An upright shaft drives the lift-off disc of a vegetable peeler from a belt pulley below. Heights count from the top of the bearing housing.
- Two 6203 bearings (17 x 40 x 12), undersides at -25 and -54 mm, each fitted from its own end. They must carry thrust.
- Lip seal for 16 mm between -4 and +3; V-rings for 16 mm from -10 and from +5 mm. Grit reaches them.
- Disc hub: 16 mm bore from +12 to +55 mm, lifted off by hand. A 6 mm cross pin at +21 mm drives it.
- Pulley: 15 mm bore, from -61 to -87 mm, key 5 x 5 x 20, held by an M6 screw and washer from below. A 7 mm spacer of 17.1 mm bore sits above it.
- 330 rpm, 20 N m in a jam, belt pull up to 500 N at -60 mm, 30 N m of bending from a hand on the disc.
- Wet above the seal. 2,000 a year.

Grit at a lip seal wears a soft shaft, so the steel is stainless 420, which can be hardened. Only the seals' land is hardened, from -11 to +10.5 mm. It is ground to 16 mm, so the 17 mm bearing passes over it without touching.

A 21 mm collar between the bearings takes the thrust. The seats are ground for a tight fit.

The nose is 15.75 mm, 0.25 mm loose in the hub, and tapers to 10 mm so that the hub finds it. The cross hole is the weakest section: 30,000 / 135 mm³ = 222 MPa if it saw all the bending, against a yield of about 345 MPa.

Below, a 15 mm stub carries the pulley with a keyway 3 mm deep. Its shoulder lies at -60 mm, inside the spacer, so the pulley clamps on the spacer and not on the shoulder. The stub ends at -86 mm, 1 mm inside the pulley, so the screw always pulls the pulley tight.

The model, in OpenSCAD:

```openscad
// Shaft.

$fn = 96;
eps = 0.01;

JOURNAL = 17;
BEARING_W = 12;
BEARING_Z = [-25, -54];
SEAL_LAND = 16;
V_RING_H = 4.5;
CAP_TOP = 5;
SHAFT_TOP = 53;
NOSE_L = 9;
NOSE_TIP = 10;
SHAFT_END = -86;
COLLAR_D = 21;
PULLEY_Z = -61;
PULLEY_BORE = 15;
END_TAP = 14;
// DIN 6885
KEY_W = 5;
KEY_L = 20;
KEY_DEPTH = 3;
KEY_Z = -74;
PIN_D = 6;
PIN_Z = 21;
HUB_BORE = 16;
HUB_PLAY = 0.25;

NOSE_R = (HUB_BORE - HUB_PLAY) / 2;  // loose fit
STUB_R = PULLEY_BORE / 2 - 0.01;     // slip fit
JOURNAL_R = JOURNAL / 2 + 0.003;     // k5
COLLAR_Z = [BEARING_Z[0], BEARING_Z[1] + BEARING_W];
STEP_Z = PULLEY_Z + 1;  // the pulley bears on the spacer, not on the step
LAND_Z = [BEARING_Z[0] + BEARING_W + 2, CAP_TOP + V_RING_H + 1];  // the seals' land, which the upper bearing passes without touching

// The upper outline, from its end to the collar.
upper = [
    [NOSE_TIP / 2, SHAFT_TOP],
    [NOSE_R, SHAFT_TOP - NOSE_L],
    [NOSE_R, LAND_Z[1] + 1],
    [SEAL_LAND / 2, LAND_Z[1]],
    [SEAL_LAND / 2, LAND_Z[0]],
    [JOURNAL_R, LAND_Z[0] - 2],
    [JOURNAL_R, COLLAR_Z[0]],
    [COLLAR_D / 2, COLLAR_Z[0]]
];

// The lower outline, from the collar to its end.
lower = [
    [COLLAR_D / 2, COLLAR_Z[1]],
    [JOURNAL_R, COLLAR_Z[1]],
    [JOURNAL_R, STEP_Z],
    [STUB_R, STEP_Z],
    [STUB_R, SHAFT_END + 0.5],
    [STUB_R - 0.5, SHAFT_END]
];

// A solid of revolution from [radius, height] corners.
module turned(outline) {
    rotate_extrude() polygon(outline);
}

module pin_hole() {
    translate([0, 0, PIN_Z])
        rotate([0, 90, 0])
            cylinder(d = PIN_D, h = 2 * COLLAR_D, center = true);
}

module keyway() {
    translate([PULLEY_BORE / 2 - KEY_DEPTH, 0, KEY_Z])
        rotate([90, 0, 90])
            linear_extrude(KEY_W)
                hull()
                    for (side = [-1, 1])
                        translate([0, side * (KEY_L - KEY_W) / 2])
                            circle(d = KEY_W);
}

module end_hole(r, depth) {
    translate([0, 0, SHAFT_END - eps])
        cylinder(r = r, h = depth + eps);
}

module shaft() {
    difference() {
        turned(concat([[0, SHAFT_TOP]], upper, lower, [[0, SHAFT_END]]));
        pin_hole();
        keyway();
        end_hole(3, END_TAP);
        end_hole(2.5, END_TAP + 3);
    }
}

shaft();
```
